Needed: the axle that joins a floor robot's last gear to its drive wheel. Positions run along z, outboard from the gearbox's motor face.

- Inner bush: sintered bronze, 4 mm bore, z -1.3 to 2.7, closed behind.
- Gear: moulded nylon, z 3.6 to 12.5. It is put on from the inner end, and its bore will follow your section.
- Outer bush: sintered bronze, 6 mm bore, z 12.7 to 18.7.
- Wheel hub: moulded ABS, z 20 to 30, with 1.6 mm more in front of the axle's end. Its bore will also follow your section. The owner's service shop must be able to take the wheel off from outside.

The tyre's middle is at z 26. Worst case, the loaded robot stands on one wheel with 23 N. Torque peaks at 0.35 N m, in both directions, at 90 rpm. Wet floors and cleaning water reach the outer end. We need 100,000 a year.

Stainless steel 303 stands the wet floor and machines freely, so the axle is turned from bar and only its flats are milled.

- **Journals:** 3.96 and 5.96 mm, which leaves 0.04 mm in each bush.
- **Bending:** 23 N acts 10.3 mm outside the outer bush's middle: 237 N mm / 20.8 mm³ = 11 MPa. The bushes set the diameter, and strength is ample.
- **Torque:** gear and hub each sit on a flat 2.2 mm from the axis. Between the two flats the section stays round for the bush.
- **Gear's place:** the inner flat ends at z 12.5 and forms a shoulder. On the other side a 3.2 mm clip sits in a groove, 0.7 mm wide, next to the step at z 3.6. The gear is trapped, and gear and clip together lie between the bushes and keep the axle from wandering.
- **Wheel's fixing:** an M3 thread, 8 mm deep in the outer end, takes a screw from outside.
- **Ends:** 0.3 mm chamfers lead into bushes and bores.

The part in build123d (millimetres):

```python
"""Axle."""

import math
from build123d import *

AXLE_D, AXLE_TIP_D, AXLE_FLAT, AXLE_Z, AXLE_THREAD_L = 5.96, 3.96, 2.2, (-1, 3.6, 12.5, 20, 30), 8
CLIP_GROOVE_D, CLIP_GROOVE_W = 3.2, 0.7  # for a DIN 6799 3.2 clip
CUT = Mode.SUBTRACT


def tan(degrees):
    return math.tan(math.radians(degrees))


def turned(profile, arc=360, start=0, fillets=None):
    """A profile of (radius, z) points, turned about z; `fillets` gives the radius at some of these points."""
    with BuildPart() as body:
        with BuildSketch(Plane.XZ.rotated((0, 0, start))) as section:
            Polygon(*profile, align=None)
            for corner, r in (fillets or {}).items():
                fillet(section.vertices().sort_by_distance(corner)[0], r)
        revolve(axis=Axis.Z, revolution_arc=arc)
    return body.part


def slab(x0, x1, y0, y1, z0, z1, draft=0, r=0):
    """A block with corner radius r, of the given size at z0, that narrows toward z1 by its draft."""
    with BuildPart() as body:
        for z, less in ((z0, 0), (z1, abs(z1 - z0) * tan(draft))):
            with BuildSketch(Plane.XY.offset(z)):
                with Locations(((x0 + x1) / 2, (y0 + y1) / 2)):
                    size = abs(x1 - x0) - 2 * less, abs(y1 - y0) - 2 * less
                    RectangleRounded(*size, r - less) if r else Rectangle(*size)
        loft(ruled=True)
    return body.part


AXLE_CHAMFER, AXLE_DRILL, AXLE_DRILL_L = 0.3, 2.5, 10

tip, gear, journal, seat, end = AXLE_Z
r, small, c = AXLE_D / 2, AXLE_TIP_D / 2, AXLE_CHAMFER
groove = [(small, gear - CLIP_GROOVE_W), (CLIP_GROOVE_D / 2, gear - CLIP_GROOVE_W), (CLIP_GROOVE_D / 2, gear)]
with BuildPart() as axle:
    add(turned([(0, tip), (small - c, tip), (small, tip + c), *groove, (r - c, gear), (r, gear + c), (r, end - c), (r - c, end), (1.5, end),
                (1.5, end - AXLE_THREAD_L), (AXLE_DRILL / 2, end - AXLE_THREAD_L), (AXLE_DRILL / 2, end - AXLE_DRILL_L), (0, end - AXLE_DRILL_L - AXLE_DRILL / 2 / tan(59))]))
    for z0, z1 in ((gear, journal), (seat, end)):
        add(slab(AXLE_FLAT, AXLE_D, -r, r, z0, z1), mode=CUT)

result = axle.part
```
